Under a drone's hopper, a 1 mm gate swings in a flat case to meter granules; this part is the case's top. Take the hopper's axis as datum. The gate pivots at x = -66 mm, reaches 100 mm and sweeps from -23 to +83 degrees. Two screw heads on it turn within 10 mm of the pivot and stand 0.9 mm above the case's inner top face. A funnel's spout, 27.6 x 59.6 mm with round ends and long across x, comes down through the part at x = 16 mm. A 94 mm aluminium feed tube stands on it, centred on the axis. M4 screws pass at (-87, ±32), (68, ±38) and (78, ±17) mm, M3 screws at (-72, 17) and (-60, -37) mm. Under 2 kg of spreader hangs from it. Fertiliser dust is constant, and 25 are made a year.

The spreader's weight passes from the screws through this plate into the feed tube, so it is more than a lid. I cut it by laser from 3 mm 5052-H32, which can be welded to the aluminium tube; under 2 kg, even at the 2.5 g that full thrust gives with the hopper empty, is only about 50 N.

The outline is a rounded plate, 208 mm long, with a lobe to one side that reaches y = 110 mm. The open gate swings under this lobe, whose edge lies beyond the gate's 100 mm reach.

The spout's slot is 28.4 x 60.4 mm, 0.4 mm clear all round, so the spout drops in without letting much dust past. A 22 mm hole over the pivot clears the gate's two screw heads. The screw holes are 4.5 and 3.4 mm. Tumbling takes off the laser's burr, which could otherwise catch the gate.

The model, in build123d:

```python
"""Gate cover."""

from build123d import *

DECK_ENDS = (-96, 112)
GATE_COVER = 3
GATE_X = -66
OUTLET_X, OUTLET = 16, (24, 56)
BACK_SCREWS, CHUTE_SCREWS = ((-87, -32), (-87, 32)), ((68, -38), (68, 38))
SERVO_EARS = ((-6, 17), (6, -37))
DISC_X = 78
DISC_MOTOR_SCREW = 17
CLEAR = {3: 3.4, 4: 4.5, 5: 5.5, 6: 6.6, 8: 8.4}
CUT = Mode.SUBTRACT


def outline(*corners):
    """A sketch through corners (x, y), or (x, y, radius) where they are rounded."""
    with BuildSketch() as sketch:
        Polygon(*[corner[:2] for corner in corners], align=None)
        for x, y, *radius in corners:
            if radius:
                fillet(sketch.vertices().sort_by_distance((x, y, 0))[0], *radius)
    return sketch.sketch


GATE_PIVOT = (GATE_X, 0)
STACK_SCREWS = BACK_SCREWS + CHUTE_SCREWS
DISC_MOTOR_SCREWS = [(DISC_X, side * DISC_MOTOR_SCREW) for side in (-1, 1)]
SERVO_SCREWS = [(GATE_X + x, y) for x, y in SERVO_EARS]


def outlet_sketch(more=0):
    with BuildSketch() as sketch, Locations((OUTLET_X, 0)):
        SlotOverall(OUTLET[1] + 2 * more, OUTLET[0] + 2 * more, rotation=90)
    return sketch.sketch


def gate_case_sketch():
    """The case's outline and its screw holes; the lobe takes the open gate."""
    with BuildSketch() as sketch:
        add(outline((DECK_ENDS[0], -46, 10), (-20, -64, 60), (DECK_ENDS[1], -46, 24), (DECK_ENDS[1], 46, 24), (30, 66, 60), (-12, 110, 70), (-72, 110, 10), (DECK_ENDS[0], 40, 20)))
        with Locations(*STACK_SCREWS, *DISC_MOTOR_SCREWS):
            Circle(CLEAR[4] / 2, mode=CUT)
        with Locations(*SERVO_SCREWS):
            Circle(CLEAR[3] / 2, mode=CUT)
    return sketch.sketch


with BuildPart() as cover:
    with BuildSketch():
        add(gate_case_sketch())
        add(outlet_sketch(2.2), mode=CUT)
        with Locations(GATE_PIVOT):
            Circle(11, mode=CUT)
    extrude(amount=GATE_COVER)

result = cover.part
```
